A technician's thumb frees a slide-in power supply by pushing a small grip sideways, with up to 20 N. Design that grip. It is pushed for good onto a steel tongue, without tools or adhesive.

Datum: the tongue's shoulder and centreline. The tongue is 0.8 mm thick and 4.2 mm wide and runs 6.5 mm out from the shoulder. Between 2 and 4.5 mm out, each edge has a barb 0.3 mm proud. On the thumb's side the shoulder extends to 4.3 mm from the centreline.

The supply's top face is 3.3 mm above the tongue's mid-plane, and the mains inlet begins 3.6 mm below it. The pull handle reaches 21 mm out from the shoulder; stay behind that. The grip swings 5.5° with the tongue. It sits beside mains equipment, so it must not feed a flame. We need 60,000 a year, in dark red.

Small, coloured, flame-retardant and needed 60,000 times a year: an injection moulding in PC-ABS V0. The mould parts at the root, so the slot and the pocket are cored straight in from there.

The slot is 4.12 mm wide for the 4.2 mm tongue and 7 mm deep for its 6.5 mm. Its middle opens to 1.6 mm, so it grips the tongue by its edges, where the barbs bite, and not on its flat faces.

The body is 4.5 mm thick, 2.25 mm each side of the tongue's mid-plane, which clears the top face and the inlet. It is 12.7 mm long and 10.6 mm wide at the root, so it rests on the shoulder, and it narrows toward the nose with a slanting face for the thumb. A pocket 1.3 × 2 mm beside the slot thins the heavy side. Top and bottom have 1° of draft; their edges are chamfered 0.5 mm.

The part in CadQuery (millimetres):

```python
"""Release tab. x = 0 is the tongue's shoulder and z = 0 its mid-plane, but its centreline lies at y = 17.9.
The nose points to -x; the thumb's side is +y."""

from math import radians, tan
import cadquery as cq

WIDTH = 54.5
LEAF_T = 0.8
LEVER_Y = (15.8, 22.2)
TONGUE = 6.5
TONGUE_WIDTH = 4.2
TONGUE_GRIP = 0.08
TAB_T = 4.5
TAB_CORE_Y, TAB_CORE = 14.1, (1.3, 2, 10.5)
TAB_OUTLINE = [(0, 12.3), (-9.5, 12.5), (-12.7, 14), (-12.7, 16.5), (-9, 19.3), (-6.3, 22.7), (0, 22.9)]

nose, taper, half = -TAB_OUTLINE[2][0], tan(radians(1)), (TONGUE_WIDTH - TONGUE_GRIP) / 2

wedge = (
    cq.Workplane("XZ")
    .polyline([(0, -TAB_T / 2), (0, TAB_T / 2), (-nose, TAB_T / 2 - nose * taper), (-nose, nose * taper - TAB_T / 2)])
    .close()
    .extrude(-WIDTH)
)
tab = (
    cq.Workplane("XY")
    .polyline(TAB_OUTLINE)
    .close()
    .extrude(TAB_T / 2, both=True)
    .edges("|Z")
    .edges("not >X")
    .fillet(1.5)
    .intersect(wedge)
)
tab = tab.edges().filter(lambda e: abs(e.Center().z) > TAB_T / 3 and e.Center().x < -0.1).chamfer(0.5)

# grips the tongue by its edges
slot = (
    cq.Workplane("YZ", origin=(0, LEVER_Y[0] + TONGUE_WIDTH / 2, 0))
    .polyline([(s * u, s * v) for s in (1, -1) for u, v in ((half, -LEAF_T / 2), (half, LEAF_T / 2), (1.5, 0.8), (-1.5, 0.8))])
    .close()
    .extrude(-TONGUE - 0.5)
)

# cored out beside the slot
core = (
    cq.Workplane("ZY", origin=(0, TAB_CORE_Y, 0))
    .placeSketch(cq.Sketch().rect(TAB_CORE[1], TAB_CORE[0]).vertices().fillet(0.5))
    .extrude(TAB_CORE[2], taper=1)
)

result = tab.cut(slot).cut(core)
```
